- Slides on an easel's mast and clamps anywhere along it. One carries a shelf; a second, upside down, carries a top clamp.
- The mast is 57 wide and swells by about 0.5 mm in summer. A steel nut runs in its T-slot, 9 to 15 behind the mast's front face; the slot's floor is at 18.
- A thumb screw, with an M6 stud 43 long under a 1.6 washer of 18 mm, pulls the nut with 320 N. It must pass through the nut without touching the floor.
- The carried board is 20 thick, its back at the mast's face. It takes 4 x 40 screws from behind, 44 each side of the middle and 14 from the face that meets the canvas, entering by 26.
- Beside the board, nothing may stand forward of the mast's face: canvases lie there.
- A rail crosses 27 behind that face.
- Friction must hold 107 N along the mast.
- 600 a year.

The stud decides the thickness in front of the mast. At 25 mm its tip stands 43 - 1.6 - 25 = 16.4 behind the mast's face, through the nut and 1.6 short of the slot's floor.

A channel in the back, 58 wide, straddles the mast. Its cheeks are 14 deep, well clear of the rail, and waxed to slide. Its floor stays bare to grip. With friction of 0.35 there and 0.25 at the nut, 320 N holds 192 N, against the 107 needed.

The 1 mm of play leaves half after summer swelling. Over the block's 80 mm height it allows a tilt of 0.7 degrees before clamping, which I accept so that it never jams.

The board lies in a rebate 20 high, cut right across, so only the cheeks rise beside it. A 3 mm chamfer leads them behind the canvas. Each cheek takes one screw.

Mahogany, 120 wide, routed from both faces; one shape works either way up.

The part in CadQuery (millimetres):

```python
"""Block. Its cheeks straddle the mast, and the bare floor between them grips it; the shelf or the lip lies in its rebate."""

import cadquery as cq

SIDES = -1, 1
EASE = 3  # radius on the timber's edges
M6_CLEAR = 6.6
SCREW = (4, 40)
CORNER_R = 5
MAST_W = 57
BLOCK_W, BLOCK_H, CHEEK_T, KNOB_FROM_END = 120, 80, 14, 19
BLOCK_T = 25
BOARD_SCREW_X = 44
BOARD_SCREW_Z = -14
SIDE_PLAY = 1  # between the waxed cheeks and the mast, which swells by half of this in a damp season
CHEEK_LEAD = 3  # chamfer that lets the cheeks slip behind the canvas
BOARD_T = 20
KNOB_Z = KNOB_FROM_END - BLOCK_H

block = (
    cq.Workplane("XZ", origin=(0, CHEEK_T, -BLOCK_H / 2))
    .rect(BLOCK_W, BLOCK_H)
    .extrude(CHEEK_T + BLOCK_T)
    .edges("|Y")
    .fillet(CORNER_R)
    .faces("|Y")
    .edges()
    .fillet(EASE)
)

mast = cq.Workplane("XY", origin=(0, 0, -BLOCK_H)).box(
    MAST_W + SIDE_PLAY, CHEEK_T, BLOCK_H, centered=(True, False, False)
)
rebate = cq.Workplane("XY", origin=(0, -BLOCK_T, -BOARD_T)).box(
    BLOCK_W, BLOCK_T, BOARD_T, centered=(True, False, False)
)
lead = (
    cq.Workplane("YZ")
    .polyline([(0, 0), (0, -CHEEK_LEAD), (CHEEK_LEAD, 0)])
    .close()
    .extrude(BLOCK_W / 2, both=True)
)
block = block.cut(mast).cut(rebate).cut(lead)

block = (
    block.copyWorkplane(cq.Workplane("ZX", origin=(0, 0, KNOB_Z)))
    .pushPoints([(0, 0)])
    .hole(M6_CLEAR, BLOCK_T)
)
block = (
    block.copyWorkplane(cq.Workplane("ZX", origin=(0, CHEEK_T, BOARD_SCREW_Z)))
    .pushPoints([(0, side * BOARD_SCREW_X) for side in SIDES])
    .cskHole(SCREW[0] + 0.5, 2 * SCREW[0], 90, CHEEK_T)
)

result = block
```
